Two flywheels turn together on this shaft in a small hot-air engine, at up to 1,500 rpm. Measured from the shaft's middle, ball bearings with a 4 mm bore sit from 1.6 to 4.6 mm out on each side, and the wheels, also bored 4 mm, are each locked by a radial M3 set screw 10 mm out. The wheels' crank pins must stay a quarter turn apart, and each set screw lies opposite its own pin. Connecting rods sweep past the hubs' outer faces, 14.8 mm out, so nothing may stand beyond those faces. A rod pushes with 4 N at 15.5 mm out, on a crank radius of 5 mm. The engine stands indoors and 10,000 shafts a year are needed.

The quarter turn is the important thing here, so it is built into the shaft. Two flats, 5 mm long and 0.4 mm deep, are milled square to each other, 10 mm either side of the middle. Each gives its set screw a face 2.4 mm wide, and the assembler has no angle to judge.

The shaft is free-cutting 303 stainless steel, which stays bright indoors. It is sawn from cold-drawn bar, faced, milled and ground to 3.99 mm, so that it slips into the 4 mm bearings and wheels by hand.

At 28 mm long it ends 0.8 mm inside each hub face, clear of the rods. Bending is small: 4 N x 12.4 mm at the nearer bearing gives 8 MPa. The ends have 0.3 mm chamfers for easy entry.

CAD program (OpenSCAD, mm):

```openscad
// Shaft. The power wheel sits at +Z, the displacer wheel at -Z.

$fn = 96;

BEARING_BORE = 4;
WHEEL_Y = 10;
PHASE = 90;
SHAFT_D = BEARING_BORE - 0.01;
SHAFT_L = 28;
FLAT_L = 5;
FLAT_DEPTH = 0.4;  // two flats keep the timing
EDGE = 0.3;

module chamfered_rod(d, l, edge) {
    hull() {
        cylinder(h = l, d = d - 2 * edge, center = true);
        cylinder(h = l - 2 * edge, d = d, center = true);
    }
}

module flat() {
    translate([-SHAFT_D / 2, 0, 0])
        cube([2 * FLAT_DEPTH, SHAFT_D, FLAT_L], center = true);
}

module shaft() {
    difference() {
        chamfered_rod(SHAFT_D, SHAFT_L, EDGE);

        for (p = [[WHEEL_Y, 0], [-WHEEL_Y, PHASE]])
            translate([0, 0, p[0]])
                rotate([0, 0, p[1]])
                    flat();
    }
}

shaft();
```
